- Floor plate of a 2 t driverless reach truck: it ties both legs to the body and should add ballast low down.
- 200 a year; dry warehouse. Underside 85 mm above the floor.
- Datum: x forward from the truck's rear reference, y from its centre line.
- A steered drive unit at x 280 sweeps a radius of 201 mm.
- Leg channels lie at y ±440 to ±500 from x 405. Wheel arches begin at x 1,595.
- A rolling carriage comes back to x 410 beside the legs (inner faces y ±402), and to x 560 between them.
- Contact-edge rails, 50 mm high, follow an outer edge at y ±620 and a rear bow of 3,000 mm radius starting at x 40, with 130 mm corners.
- A reach cylinder's bearings bolt on with M12 at x 466 and 514, y 206.5 and 303.5.
- Scanners stand at x 180, y ±490, and a distance sensor at x 490, y -215; a charging shoe hangs at x 440, y -290.
- Each load wheel, at x 1,775, pushes up with at most 27.5 kN.

Ballast and stiffness are wanted in the same place, so one thick S355 plate does both. At 50 mm it also matches the height of the edge rails, which screw straight into its rim. It weighs 0.655 m² x 0.05 m x 7,850 = 257 kg.

The outline is flame cut. Two arms, 120 mm wide, run forward outside the leg channels and give 1,190 mm of weld length along each. The front is cut back to x 530, 30 mm short of the carriage's floor. Slots beside it go back to x 405 and pass the carriage's sides with 15 mm.

The wheel well is 430 mm across, 14 mm clear of the turning drive unit. It leaves only 25 mm of metal behind it and 35 mm in front, so only 60 mm of plate joins the two halves across the centre line, and the body above has to brace them.

The M12 bolts pass through 13.5 mm holes. The rail screws go into blind holes in the edge.

CAD program (OpenSCAD, mm):

```openscad
// Floor plate. Thick plate that ties the legs together and keeps the weight low.

$fn = 96;

AXLE_X = 1775;
LEG_X0 = 405;
LEG_Y = 500;
ARCH_R = 180;
FLOOR_T = 50;
FLOOR_REAR = 40;
FLOOR_FRONT = 530;
WHEEL_WELL_D = 430;
SIDE_Y = 605;
SIDE_T = 15;
BODY_Y = SIDE_Y + SIDE_T;
// the rails' screws
SIDE_BUMPER_XS = [380, 760, 1140, 1520];
REAR_BUMPER_YS = [-360, -130, 130, 360];
REAR_BUMPER_X = 270;
COVER_BOW = 3000;
COVER_CORNER = 130;
DRIVE_X = 280;
TWO_HOLES = [[-48, 0], [48, 0]];
SCANNER_AT = [180, 490];
CHARGER_AT = [440, -290];
REACH_SENSOR_AT = [490, -215];
SMALL_HOLES = [[-30, 0], [30, 0]];
REACH_Y = 402;
REACH_RAM_Y = 255;
TRUNNION_X = 490;
TRUNNION_Y = 36;
TRUNNION_T = 25;
TRUNNION_BOLT_PITCH = 48;
REACH_RAM_BOLTS = [
    for (s = [-1, 1], t = [-1, 1])
        [TRUNNION_X + t * TRUNNION_BOLT_PITCH / 2, REACH_RAM_Y + s * (TRUNNION_Y + TRUNNION_T / 2)]
];
CLEAR_12 = 13.5;
BOTH = [-1, 1];  // the near side, then the far side
TONGUE_R = 10;
eps = 1;

function moved(points, centre, turn = 0) = [
    for (p = points)
        [centre[0] + p[0] * cos(turn) - p[1] * sin(turn), centre[1] + p[0] * sin(turn) + p[1] * cos(turn)]
];

function arc(centre, r, a0, a1, steps = 32) = [
    for (i = [0 : steps])
        let (a = a0 + (a1 - a0) * i / steps)
            centre + r * [cos(a), sin(a)]
];

// An outline from its half on +y.
function symmetric(half) = concat(
    half,
    [for (i = [len(half) - 1 : -1 : 0]) if (half[i][1] != 0) [half[i][0], -half[i][1]]]
);

module holes(diameter, points, z0 = -1, z1 = 200) {
    for (p = points)
        translate([p[0], p[1], z0])
            cylinder(d = diameter, h = z1 - z0);
}

// The plan of the truck's tail: a bow between two round corners, and sides that run to x = front.
module bowed_plan(rear, half_width, corner, front) {
    y = half_width - corner;
    angle = asin(y / (COVER_BOW - corner));
    x = rear + COVER_BOW - (COVER_BOW - corner) * cos(angle);
    steps = 24;
    bow = [
        for (i = [0 : steps - 1])
            let (a = 180 - angle * i / steps)
                [rear + COVER_BOW + COVER_BOW * cos(a), COVER_BOW * sin(a)]
    ];
    polygon(symmetric(concat(
        bow,
        arc([x, y], corner, 180 - angle, 90),
        [[front, half_width]]
    )));
}

// The room between the legs, around the plate's tongue.
module leg_opening() {
    y = REACH_Y - 15;
    polygon(symmetric(concat(
        arc([FLOOR_FRONT - TONGUE_R, y - TONGUE_R], TONGUE_R, 0, 90),
        arc([LEG_X0 + TONGUE_R, y + TONGUE_R], TONGUE_R, 270, 180),
        [[LEG_X0, LEG_Y], [AXLE_X, LEG_Y]]
    )));
}

module side_screw_holes(xs, z) {
    for (x = xs, s = BOTH)
        translate([x, s * (BODY_Y + 1), z])
            rotate([s * 90, 0, 0])
                cylinder(d = 5, h = 17);
}

// Holes square to the floor plate's bowed edge.
module bow_screw_holes(ys, z) {
    for (y = ys)
        translate([FLOOR_REAR + COVER_BOW, 0, z])
            rotate([0, 0, -asin(y / COVER_BOW)])
                translate([-COVER_BOW - 1, 0, 0])
                    rotate([0, 90, 0])
                        cylinder(d = 5, h = 17);
}

difference() {
    linear_extrude(FLOOR_T)
        bowed_plan(FLOOR_REAR, BODY_Y, COVER_CORNER, AXLE_X - ARCH_R);

    translate([0, 0, -eps])
        linear_extrude(FLOOR_T + 2 * eps)
            leg_opening();

    holes(WHEEL_WELL_D, [[DRIVE_X, 0]], $fn = 360);
    holes(CLEAR_12, REACH_RAM_BOLTS);
    for (s = BOTH)
        holes(6, moved(TWO_HOLES, [SCANNER_AT[0], s * SCANNER_AT[1]], 90));
    holes(6, moved(TWO_HOLES, CHARGER_AT));
    holes(64, [CHARGER_AT]);
    holes(4, moved(SMALL_HOLES, REACH_SENSOR_AT, 90), FLOOR_T - 14);

    side_screw_holes(SIDE_BUMPER_XS, FLOOR_T / 2);
    bow_screw_holes(REAR_BUMPER_YS, FLOOR_T / 2);
    side_screw_holes([REAR_BUMPER_X], FLOOR_T / 2);
}
```
